- One sheet of a 58 mm long stator stack in an eight-pole servo motor; 2,320,000 sheets a year.
- Rotor: 45 mm across, turning at 3000 rpm (200 Hz in the iron), with 0.5 mm of air round it. Flux 0.59 mWb a pole.
- Twelve coils, one to a tooth, 48 turns each of wire 0.68 mm over its enamel. A needle winds them through the slot openings over 0.25 mm film.
- End insulators locate by 1.4 mm pegs on each tooth's centre line, 34.4 mm from the axis.
- Aluminium housing: bore 74 H7, up to 90 °C. The stack must pass 7.1 N m to it and be locked at four places, on the diagonals.
- The sheets must hold together as one stack before winding.

At 200 Hz the iron must be thin, and over two million sheets a year must be cheap: 0.5 mm M400-50A, stamped as a whole ring in a progressive die.

The bore is 46 mm, which gives the 0.5 mm gap. Parallel teeth of 6.6 mm carry 0.866 × 0.59 = 0.51 mWb, or 1.33 T over 58 mm. The yoke is about 3.47 mm behind the slots and carries half the pole flux at 1.47 T. Both stay below saturation at no load and leave the rest of the ring to copper.

Slots open 2.4 mm wide for the needle, between tips 0.8 mm thick at their edges.

The outside is 74.09 mm, for a shrink fit of 0.06 to 0.09 mm in the H7 bore. At 90 °C the aluminium has outgrown the steel by about 0.06 mm, which leaves 0.03 mm at best and nothing in the widest bore. Four round-bottomed grooves on the diagonals take the weld seams that join the sheets, and then the housing's staked metal. Like the 1.6 mm peg holes, they lie behind teeth, where the metal is deepest. In the widest bore the staked metal alone passes the 7.1 N m when hot: 48 N at each groove, or 34 MPa on metal 2 mm long and 0.7 mm deep, which the aluminium bears.

The part in CadQuery (millimetres):

```python
"""Stator lamination."""

import math
import cadquery as cq

REGISTER_D = 74  # H7
SHEET = 0.5
STATOR_D = REGISTER_D + 0.09  # shrink fit; at most 0.03 is left when the housing is at 90 C
STATOR_BORE = 46
TEETH = 12
TOOTH_W = 6.6
TOOTH_NECK = 24.5  # from the axis, along the tooth
SLOT_FLOOR = 32.5
SLOT_MOUTH = 2.4
TIP_T = 0.8
SLOT_R = 0.5
WELD_GROOVE_D = 2
WELD_GROOVES = 4
PEG_D = 1.6
PEG_AT = 34.4
TOOTH_ANGLES = [360 / TEETH * (k + 0.5) for k in range(TEETH)]


def polar(radius, degrees):
    return radius * math.cos(math.radians(degrees)), radius * math.sin(math.radians(degrees))


def turned(point, degrees):
    c, s = polar(1, degrees)
    return point[0] * c - point[1] * s, point[0] * s + point[1] * c


def ring_of(count, radius, start=0):
    return [polar(radius, start + 360 / count * k) for k in range(count)]


def prism(points, height):
    """An extruded closed polygon; a point's third number is the radius of that corner."""
    body = cq.Workplane("XY").polyline([p[:2] for p in points]).close().extrude(height)
    for x, y, radius in (p for p in points if len(p) > 2):
        body = body.edges(cq.selectors.NearestToPointSelector((x, y, height / 2))).fillet(radius)
    return body


def slot_points():
    """One slot, about the y axis, from the bore round to the bore."""
    half, mouth = 180 / TEETH, SLOT_MOUTH / 2
    side = [
        (mouth, STATOR_BORE / 2 - 1), (mouth, STATOR_BORE / 2 + TIP_T),
        (*turned((-TOOTH_W / 2, TOOTH_NECK), -half), SLOT_R), (*turned((-TOOTH_W / 2, SLOT_FLOOR), -half), SLOT_R),
    ]
    return [*side, (0, SLOT_FLOOR / math.cos(math.radians(half)), 2), *[(-p[0], *p[1:]) for p in reversed(side)]]


PEG_HOLES = [turned((0, PEG_AT), angle) for angle in TOOTH_ANGLES]
WELD_GROOVES_AT = ring_of(WELD_GROOVES, STATOR_D / 2 + 0.3, 45)

lamination = (
    cq.Workplane("XY")
    .circle(STATOR_D / 2)
    .circle(STATOR_BORE / 2)
    .pushPoints(PEG_HOLES)
    .circle(PEG_D / 2)
    .extrude(SHEET)
)

slot = prism(slot_points(), SHEET)
for k in range(TEETH):
    lamination = lamination.cut(slot.rotate((0, 0, 0), (0, 0, 1), 360 / TEETH * k))

weld_grooves = cq.Workplane("XY").pushPoints(WELD_GROOVES_AT).circle(WELD_GROOVE_D / 2).extrude(SHEET)
lamination = lamination.cut(weld_grooves)

result = lamination
```
